This is the long member of a robot's upper arm, between shoulder and elbow. At each end it fits over an aluminium ring with a spigot of 102.4 mm diameter and 25 mm length, to be bonded; the rings' shoulders stand 406 mm apart, and in each spigot, 10 mm from its shoulder, a 4 mm pin clocks the joint, both pins on one line along the arm. The shoulder drive can bend the member with 330 N m, and the base drive can twist it with as much when the arm stands upright. Under the bending load one end may tilt by no more than 0.1° against the other. Wiring passes through the middle, and 25 are needed a year.

Bending and twist in any direction call for a round tube. Drawn 6061-T6 of 108 x 3 mm has a bore of 102 mm, just under the spigots, so a light cut makes the fit: 102.6 mm over 25.5 mm at each end, with 0.1 mm of glue all round.

The skimmed ends are the weakest section. Their modulus is about 22,900 mm³, so 330 N m gives 14 MPa. Stiffness decides instead: 330,000 x 406 / (69,000 x 1,365,000) = 0.0014 rad, or 0.08°. The tube weighs about 1.1 kg.

Twist loads the glue with 330,000 / (2π x 51.25² x 23.5) = 0.85 MPa and bending with about twice that, so the pins only set the angle. Their 4.1 mm holes are drilled in one jig, because any error between them would turn the elbow's axis against the shoulder's.

The model, in FreeCAD:

```python
"""Upper tube."""

import FreeCAD as App
import Part
from FreeCAD import Vector

UPPER_ARM = 612
LARGE_PORT = 94
MEDIUM_PORT = 74
UPPER_TUBE = (108, 3)
TUBE_LAP = 25
LAP_SKIM = 0.3
LAP_PIN, LAP_PIN_AT = (4, 6), 10  # clocks each bonded end, so that the joints' axes come out parallel
SHOULDER_FLARE_RISE, ELBOW_COLLAR_RISE = 26, 12
UPPER_TUBE_LENGTH = UPPER_ARM - LARGE_PORT - MEDIUM_PORT - SHOULDER_FLARE_RISE - ELBOW_COLLAR_RISE


def link_tube_section(d, wall, length):
    """Both ends are faced and bored for their laps."""
    bore = d / 2 - wall
    near = [(bore, TUBE_LAP + 1), (bore + LAP_SKIM, TUBE_LAP + 0.5), (bore + LAP_SKIM, 0.5), (bore + LAP_SKIM + 0.5, 0), (d / 2, 0)]
    return near + [(r, length - z) for r, z in near[::-1]]


def link_tube_holes(d, wall, length):
    return [Part.makeCylinder((LAP_PIN[0] + 0.1) / 2, wall + 1, Vector(d / 2 - wall, 0, z), Vector(1, 0, 0))
            for z in (LAP_PIN_AT, length - LAP_PIN_AT)]


def link_tube(d, wall, length):
    # drawn on the -x side, so that the seam stays clear of the pin holes
    points = [Vector(-r, 0, z) for r, z in link_tube_section(d, wall, length)]
    profile = Part.Face(Part.makePolygon(points + points[:1]))
    pipe = profile.revolve(Vector(0, 0, 0), Vector(0, 0, 1), 360)
    return pipe.cut(link_tube_holes(d, wall, length))


result = link_tube(*UPPER_TUBE, UPPER_TUBE_LENGTH)
Part.show(result)
```
